Two arm joints of a lifter need a lid that keeps dust out of the bearings and lets a cable in. Both joints have the same mouth, so 60 lids are needed a year. Heights are from the housing's top.

1. The housing is 72 mm outside and 61.96 mm inside.
2. A fixed spindle ends 11 mm below the top. The lid turns with the housing and must not touch it.
3. An M4 set screw in the housing's wall, 5 mm below the top, holds the lid.
4. A conduit fitting screws into the middle from above. Its M20 x 1.5 thread is 13 mm long, and its hexagon is 24 mm across flats.
5. The conduit tugs at the lid when someone catches it.
6. It is wiped daily, and must come off for setting the bearings.

This is a plain turned part in 304, made from both sides and then tapped for the fitting.

A plug 61.88 mm in diameter goes 10 mm into the housing with 0.08 mm of play. That depth gives the set screw a wall to press on at 5 mm, and leaves 1 mm to the spindle. A 2 mm rim lies on the housing and ends flush with its 72 mm.

The fitting's thread decides the shape above. In a flat lid 2 mm thick, a 13 mm thread would reach 11 mm down and touch the spindle. So the middle rises as a cone to 9 mm, and the thread ends 4 mm below the housing's top. The cone's top is 34 mm wide, which seats the 24 mm hexagon.

The threaded hole runs through all 19 mm, so the fitting is held along its whole thread when the conduit tugs.

CAD program (CadQuery, mm):

```python
"""Joint cap."""

import cadquery as cq

FITTING = 20  # conduit fittings, M20 x 1.5
TAPER_32007 = (35, 62, 18, 14)
BARREL_D = 72
LID_SPIGOT, LID_RIM, LID_H, LID_TOP_D = 10, 2, 9, 34

LID_FIT = TAPER_32007[1] - 0.12
LID_LOW = [(LID_FIT - 2, -LID_SPIGOT), (LID_FIT, 1 - LID_SPIGOT), (LID_FIT, 0), (BARREL_D, 0)]
LID_HIGH = [(BARREL_D, LID_RIM - 0.5), (BARREL_D - 1, LID_RIM), (BARREL_D - 16, LID_RIM), (LID_TOP_D, LID_H)]
profile = [(FITTING, -LID_SPIGOT), *LID_LOW, *LID_HIGH, (FITTING, LID_H)]

result = (
    cq.Workplane("XZ")
    .polyline([(d / 2, z) for d, z in profile])
    .close()
    .revolve(360, (0, 0), (0, 1))
)
```
